Our platform takes its air through a hose coupling that sticks out of a vertical steel wall near the floor. People step there and stands get pushed against it. Design the cover that keeps both off.

Take the coupling's axis at the wall as datum. The coupling is 78 mm across and 120 mm long. An electrical plug, 32 mm across and 60 mm long, sits 85 mm outward and 10 mm up. A floor plate, 300 mm wide and 115 mm deep, lies centred 50 mm below the axis. Two upright bars, 16 mm across and 122 mm high, stand on it 128 mm either side and 100 mm out from the wall; the cover rests on them. A lamp's lower edge is 81 mm above the axis on the outer side.

A hand must reach the coupling from the front, where the hose leaves. Allow for a 1 kN foot. 12 a year, indoors, painted.

Front access and a floor that is already there leave three sides to close. A U does it: one strip of S235, laser-cut, folded twice and welded to wall, floor plate and bars.

It is 300 mm wide outside. On the side away from the plug, that leaves a hand 105 mm between coupling and leg, or 81 mm at the bar. The height is 128 mm, which puts the underside on the bars and the top 3 mm below the lamp. A depth of 115 mm covers all but the last 5 mm of the coupling.

The sheet is 6 mm thick. Taken as a plain beam 294 mm long, the top sees 1,000 × 294 / 4 = 73,500 N mm under a foot. Its modulus is 115 × 6² / 6 = 690 mm³, so the stress is 107 MPa. In 3 mm sheet the same sum gives 426 MPa, well past the steel's 235 MPa.

The part in OpenSCAD (millimetres):

```openscad
/*
Hood. Keeps feet and stands off a hose coupling.

The origin lies at the wall, on the floor plate, 50 mm below the coupling's axis; the hood reaches out toward -y.
HOOD_Z gives the heights of its lower edge and its top above the ground.
*/

$fn = 96;

SHEET = 6;
BEND_R = 8;
HOOD_W = 300;
HOOD_D = 115;
HOOD_Z = [380, 508];
eps = 0.01;

// An upright rectangle with its two upper corners rounded.
module arch(w, bottom, top, r) {
    hull() {
        translate([-w / 2, bottom])
            square([w, top - r - bottom]);
        for (side = [-1, 1])
            translate([side * (w / 2 - r), top - r])
                circle(r);
    }
}

// The section of a bent sheet, open at the bottom.
module folded(w, h, t) {
    difference() {
        arch(w, 0, h, BEND_R + t);
        arch(w - 2 * t, -eps, h - t, BEND_R);
    }
}

rotate([90, 0, 0])
    linear_extrude(HOOD_D)
        folded(HOOD_W, HOOD_Z[1] - HOOD_Z[0], SHEET);
```
